A plastic float hangs in a cage under each of the drone's motors and is also its leg. Its neck is 63 mm across and only 2.3 mm high. Below the neck is a shoulder of 66 mm, above it a barb of 65 mm. Whatever grips the neck must go on after the float is in place, carry the drone's weight from the shoulder, up to 42 N, and keep the float from dropping out.

Four M3 screws come up from below at 37.5 mm from the float's axis, 90° apart, and clamp the grip against 6.5 mm spacers above it. Stay within the cage's outline of 82 mm. The place is often under sea water, and the float should be replaceable.

Design the grip so that one part, used twice per float, does the job: 320 a year.

A closed ring small enough to hold the neck can't pass the 65 mm barb or the shoulder. Hence half a ring, laid in from the side; its twin comes from the other side.

It is laser-cut from 2 mm 6061-T6, which drops into the 2.3 mm neck with 0.3 mm to spare. The bore is 63.4 mm: 0.2 mm clear of the neck all round, yet 0.8 mm smaller in radius than the barb. The shoulder bears on a strip 1.3 mm wide, about 260 mm² over both halves, so 42 N is only 0.16 MPa on the plastic.

Outside it is 82 mm across. Each half has two 3.4 mm holes, at 45° to the cut, so both halves are alike. Each ends 0.2 mm short of the middle, so the pair never jams before the screws line up. Tumbling rounds the edges that touch the float, and hard anodising guards against salt.

The model, in build123d:

```python
"""Half ring."""

from build123d import *

M3_CLEAR = 3.4
CAGE_D = 82
POST_R = 37.5
RING_T = 2
RING_BORE = 63.4
RING_SPLIT = 0.4  # gap between the two halves, which are laid into the float's neck


def make_cage_ring():
    with BuildPart() as ring:
        with BuildSketch():
            Circle(CAGE_D / 2)
            Circle(RING_BORE / 2, mode=Mode.SUBTRACT)
            with PolarLocations(POST_R, 4, 45):
                Circle(M3_CLEAR / 2, mode=Mode.SUBTRACT)
        extrude(amount=RING_T)
    return ring.part


with BuildPart() as half:
    add(make_cage_ring())
    split(bisect_by=Plane.YZ.offset(RING_SPLIT / 2))

result = half.part
```
